We need the upper case and frame of a bench vacuum pump, 2,000 a year, carrying a 5.8 kg motor and two pump heads that each push and pull with 400 N at 1,400 rpm. With x across and y along from the middle and z up from the bench, the motor's feet stand at z 47 on M5 screws from below at x ±38, y ±53 and 4 mm dowels at (38, −42) and (−38, 42); each head's 89.9 mm spigot enters a flat top at z 160, y ±81, with four M4 screws at 52.5 mm radius, 45° off the axes, and handle guides take M4 screws at x ±28, y ±20.5. A base 118 wide, 110 inside, meets it at z 40, end covers at y ±147 take 4.2 mm tapping screws at x ±49, z 152 and x ±27, z 34, a 12 mm grommet for a 3 mm panel sits at (13, −72), and an M4 earth screw at (−38, 5).

Deck, motor rails, floor and cover screws all run parallel to the shaft, so one extruded section in 6063-T6 holds them all. It is sawn to 294 mm, then milled, drilled and powder coated with its seats masked.

The deck is 8 mm thick, which has room for two diameters of M4 thread; each head's 400 N is 100 N a screw. It is faced parallel to the rails so that the heads stand square to the shaft. The sides are 4 mm. The floor is 3 mm, as the grommet asks, and thickens to 7 mm in two rails 12 mm wide under the motor's feet.

The cover screws cut into 3.3 mm ports in 9 mm bosses. Each port is open by a 1.7 mm slit, so the die needs no closed core there. Two lips 3 mm deep hang below the joint, 0.5 mm inside the base's walls, and locate it.

The part in build123d (millimetres):

```python
"""Housing."""

from build123d import *

WIDTH, LENGTH, CORNER = 118, 294, 3
SEAM_Z = 40
DECK_Z = 160
DECK_T = 8
SIDE_T = 4
FLOOR_T = 3
RAIL_X, RAIL_W, RAIL_Z = 38, 12, 47  # the motor stands on two rails
OPENING_D = 90  # under each head
PORT_D, PORT_BOSS, PORT_GAP = 3.3, 9, 1.7  # screw ports for ST4.2
TOP_PORT = (49, 152)
MID_PORT = (27, 34)
M5_CLEAR = 5.5
WELL_X = 28
WELL_Y = 20.5
HEAD_Y = 81
ADAPTER_SCREWS = PolarLocations(52.5, 4, start_angle=45, rotate=False).locations
MOTOR_FOOT_Y = 53
MOTOR_SCREWS = [(x, y) for x in (-RAIL_X, RAIL_X) for y in (-MOTOR_FOOT_Y, MOTOR_FOOT_Y)]
DOWELS = [(RAIL_X, -42), (-RAIL_X, 42)]
DOWEL_D = 4
DOWEL_PRESS = 0.03
GROMMET_AT = (13, -72)
GROMMET_HOLE = 12
HOUSING_EARTH = (-RAIL_X, 5)


def screw_ports(place, opens):
    """A pair of screw ports of an extrusion, open toward the angle `opens`."""
    with BuildSketch() as ports:
        with Locations(place):
            Circle(PORT_D / 2)
            Rectangle(PORT_BOSS * 0.6, PORT_GAP, rotation=opens, align=(Align.MIN, Align.CENTER))
        mirror(about=Plane.YZ)
    return ports.sketch


def housing_section():
    floor, ceiling = SEAM_Z + FLOOR_T, DECK_Z - DECK_T
    with BuildSketch() as section:
        with Locations((0, SEAM_Z)):
            Rectangle(WIDTH, DECK_Z - SEAM_Z, align=(Align.CENTER, Align.MIN))
        fillet(section.vertices().group_by(Axis.Y)[-1], CORNER)
        chamfer(section.vertices().group_by(Axis.Y)[0], 0.6)
        with Locations((0, (floor + ceiling) / 2)):
            RectangleRounded(WIDTH - 2 * SIDE_T, ceiling - floor, 1, mode=Mode.SUBTRACT)
        for s in (-1, 1):
            with Locations((s * RAIL_X, SEAM_Z)):
                Rectangle(RAIL_W, RAIL_Z - SEAM_Z, align=(Align.CENTER, Align.MIN))
            with Locations((s * TOP_PORT[0], TOP_PORT[1])):
                Circle(PORT_BOSS / 2)
            with Locations((s * MID_PORT[0], MID_PORT[1])):
                Circle(PORT_BOSS / 2)
                Rectangle(SIDE_T, SEAM_Z - MID_PORT[1], align=(Align.CENTER, Align.MIN))
            with Locations((s * (WIDTH / 2 - SIDE_T - 2), SEAM_Z)):  # lip that locates the base, with 0.5 of play
                Rectangle(3, 3, align=(Align.CENTER, Align.MAX))
        add(screw_ports(TOP_PORT, -90), mode=Mode.SUBTRACT)
        add(screw_ports(MID_PORT, -90), mode=Mode.SUBTRACT)
    return section.sketch


def deck_threads():
    return [(p.position.X, p.position.Y + y) for y in (-HEAD_Y, HEAD_Y) for p in ADAPTER_SCREWS] + [(x, y) for x in (-WELL_X, WELL_X) for y in (-WELL_Y, WELL_Y)]


with BuildPart() as housing:
    with BuildSketch(Plane.XZ):
        add(housing_section())
    extrude(amount=LENGTH / 2, both=True)
    with Locations(Plane.XY.offset(DECK_Z)):
        with GridLocations(1, 2 * HEAD_Y, 1, 2):
            Hole(OPENING_D / 2, DECK_T + PORT_BOSS / 2)
        with Locations(*deck_threads()):
            Hole(2, DECK_T)
    with Locations(Plane.XY.offset(RAIL_Z)):
        with Locations(*MOTOR_SCREWS):
            Hole(M5_CLEAR / 2, RAIL_Z - SEAM_Z)
        with Locations(*DOWELS):
            Hole((DOWEL_D - DOWEL_PRESS) / 2, RAIL_Z - SEAM_Z)
        with Locations(HOUSING_EARTH):
            Hole(2, RAIL_Z - SEAM_Z)
        with Locations(GROMMET_AT):
            Hole(GROMMET_HOLE / 2, RAIL_Z - SEAM_Z)

result = housing.part
```
